A robot's control housing has a sheet-steel hood and a formed plastic front that meet at an upright seam. The top of the front needs a screw point on each side, carried by the hood.

Measured forward from the seam:

- Hood: wall of 1.5 mm steel, upright, ending at 0. Welding to its inner face is allowed; its outer face must stay clean.
- Front: wall of 2 mm ABS, starting at 0.4 mm. Its outside is flush with the hood at the seam and leans inward by 3° going forward.
- An M4 screw passes through the front's wall at 14 mm, square to it.
- The screw is driven from outside, with no access behind.
- Load: a sideways push of 50 N at the screw.
- The hood is powder-coated after welding.
- 1,000 a year.

The tab has to follow the plastic wall and still reach the steel one. A flat strip can do both without a bend, so I laser-cut it from 2 mm DC01.

It lies flat against the front's inner face, at 3° to the hood. At the seam that face is 0.5 mm further in than the hood's, because the walls are 2 and 1.5 mm thick. Running back at 3°, the strip meets the hood after 0.5 / sin 3° = 9.6 mm, and there it is welded to the inner face, across its end and for 8 mm along both edges. The gap under the edges grows to only 0.4 mm over that length.

The strip is 16 mm wide and 32.6 mm long, with 23 mm of it in front of the seam. A 5.4 mm hole at 14 mm takes an M4 clinch nut on the inner side, since nobody can hold a loose nut there. The nut's thread is masked when the hood is coated.

The end weld alone would not do. An inward push of 50 N at the screw acts 23.6 mm from it and pulls its root open. A 2 mm fillet has a throat of 1.4 mm, so its section modulus is 16 × 1.4² / 6 = 5.2 mm³ and it would see about 225 MPa, while DC01 may yield at 140 MPa.

The two edge welds carry the push by themselves. Their middle is 19.6 mm from the screw, and with 2 × 1.4 × 8² / 6 = 29.9 mm³ they see about 33 MPa. The strip then bends where they end, 15.6 mm from the screw. With a section modulus of 16 × 2² / 6 = 10.7 mm³, that gives about 73 MPa, which it bears.

CAD program (CadQuery, mm):

```python
"""Shell tab. It lies in the front's leaning wall, which looks along +y, and reaches back from the seam at x = 0 until it meets the hood."""

import math
import cadquery as cq

CLINCH_HOLE = 5.4
HOOD_T = 1.5
SHELL_T = 2
DRAFT = 3
SHELL_TAB_L = 23
TAB_W = 16
TAB_T = 2
TAB_HOLES = (14, 14)

back = (HOOD_T - SHELL_T) / math.sin(math.radians(DRAFT))

result = (
    cq.Workplane("XZ", origin=(back, 0, 0))
    .box(SHELL_TAB_L - back, TAB_W, TAB_T, centered=(False, True, False))
    .edges("|Y")
    .fillet(1)
    .faces("<Y")
    .workplane(origin=(TAB_HOLES[1], 0, 0))
    .hole(CLINCH_HOLE)
)
```
